- Upright at the back of a free-standing sheet router. It holds the top beam and the upper end of the sheet's bed.
- Heights are from the floor. One design should serve left and right.
- Outer edge: an upright block, fixed at 190, 270 and 350 mm; a raking strut, fixed 20 mm above and below 864.5 mm.
- Back face: a cross tie, fixed 20 mm above and below 1150 mm.
- Front face: two steel mounts, 55 mm wide and 176 mm high, centred at 1466 and 1808 mm, each fixed 72 mm above and below its centre.
- All fixings come through the neighbours and are about 5 mm thick.
- Load: up to 200 N down, acting 130 mm in front of the post's middle.
- Dry workshop; 2,000 a year.

The load is light: 200 N x 130 mm = 26 N m. A 38 x 89 mm spruce stud laid flat, with the wide face to the front, has a section modulus of 89 x 38² / 6 = 21,400 mm³, so it sees 1.2 MPa. The wide face also gives the 55 mm mounts a full seat, and the 38 mm edge takes block and strut.

It is cross-cut to 1770 mm, drilled in a jig and painted. It runs from 130 to 1900 mm above the floor, which covers the upper mount; the load leaves through the block.

Every hole is a 3.8 mm pilot. Those in the wide face go right through, so the same post turns round to serve the other side: mounts and tie find their holes from either face. The five in the edge are 38 mm deep and lie on its middle line.

CAD program (OpenSCAD, mm):

```openscad
// Post, lying along x: x = 0 is its lower end, 130 above the floor, and +y is its outer edge.

$fn = 96;
eps = 0.01;

SIDES = [-1, 1];
LEAN = 15;
SILL = 350;
SHEET_H = 1219;
SHEET_T = 18;
BACKING_T = 15;
CANVAS_T = BACKING_T + SHEET_T;
WOOD_T = 38;
WOOD_W = 89;
PILOT_D = 3.8;
SCREW_PAIR = [-20, 20];
POST_Z = 130;
POST_L = 1770;
BLOCK_SCREW_Z = [190, 270, 350];
STRUT_LEAN = 20;
STRUT_CROSS = 920;
TIE_Z = 1150;
BEAM_V = 1505;
TOP_V = SHEET_H - WOOD_W / 2;
MOUNT_HOLE = 72;
CANVAS_MOUNT = [TOP_V, -CANVAS_T - WOOD_T];  // up the canvas, out from its face

// Height above the floor of a point on the leaning canvas.
function canvas_z(p) = SILL + p[0] * cos(LEAN) + p[1] * sin(LEAN);

MOUNT_Y = CANVAS_MOUNT[0] * sin(LEAN) - CANVAS_MOUNT[1] * cos(LEAN);
BEAM_BACK = BEAM_V * tan(LEAN) - MOUNT_Y / cos(LEAN);
MOUNT_Z = [for (p = [CANVAS_MOUNT, [BEAM_V, BEAM_BACK]]) canvas_z(p)];
STRUT_Z = STRUT_CROSS * cos(STRUT_LEAN);

HALF_T = WOOD_T / 2;
HALF_W = WOOD_W / 2;

EDGE_HOLE_Z = concat(BLOCK_SCREW_Z, [for (dz = SCREW_PAIR) STRUT_Z + dz]);
FACE_HOLE_Z = concat(
    [for (s = SIDES) TIE_Z + s * SCREW_PAIR[1]],
    [for (z = MOUNT_Z, s = SIDES) z + s * MOUNT_HOLE]
);

// Blind pilot hole into the outer edge.
module edge_hole() {
    translate([0, HALF_W + eps, 0])
        rotate([90, 0, 0])
            cylinder(d = PILOT_D, h = WOOD_T + eps);
}

// Pilot hole through the thickness.
module face_hole() {
    translate([0, 0, -HALF_T - eps])
        cylinder(d = PILOT_D, h = WOOD_T + 2 * eps);
}

difference() {
    translate([0, -HALF_W, -HALF_T])
        cube([POST_L, WOOD_W, WOOD_T]);

    for (z = EDGE_HOLE_Z)
        translate([z - POST_Z, 0, 0])
            edge_hole();

    for (z = FACE_HOLE_Z)
        translate([z - POST_Z, 0, 0])
            face_hole();
}
```
